Each of a robot's four swivel casters bolts up against a mounting face under a 20 mm thick steel arm, and this part is that face; 1,600 are needed a year. The caster's top plate measures 92 x 72 mm, is 8 mm thick and has four holes for M8 on 72 x 52 mm. At the front, the arm crosses the pad's middle along its long side; at the rear, it runs along the short side with its centre 18 mm off the middle. A caster carries up to 2.7 kN, and its wheel trails 20 mm from the swivel axis.

One pad should serve all four places, so it is a plain symmetrical plate: 98 x 78 mm, 3 mm larger all round than the caster's plate, with 10 mm corners. It is laser-cut from S355 and welded to the arm.

The rear position sets the thickness. There the load can act 28 mm from the arm's face: 8 mm of offset and 20 mm of trail. That gives 2.7 kN x 28 mm = 76 N m on a 78 x 10 mm section, or 58 MPa. Ten millimetres also gives the M8 screws 10 mm of thread, so no nuts are needed above, where the arm is in the way.

At the rear, two of the holes come within 4 mm of the arm. A weld fillet would run over finished threads, so the holes are tapped after welding, from the caster's side.

The part in CadQuery (millimetres):

```python
"""Caster pad."""

import cadquery as cq

CASTER_PLATE = (92, 72)
CASTER_BOLTS = (72, 52)
CASTER_PAD_T = 10


def four(x, y):
    return [(x, y), (-x, y), (-x, -y), (x, -y)]


CASTER_HOLES = four(CASTER_BOLTS[0] / 2, CASTER_BOLTS[1] / 2)

result = (
    cq.Workplane("XY")
    .box(
        CASTER_PLATE[0] + 6,
        CASTER_PLATE[1] + 6,
        CASTER_PAD_T,
        centered=(True, True, False),
    )
    .edges("|Z")
    .fillet(10)
    .faces(">Z")
    .workplane(origin=(0, 0, CASTER_PAD_T))
    .pushPoints(CASTER_HOLES)
    .hole(8)
)
```
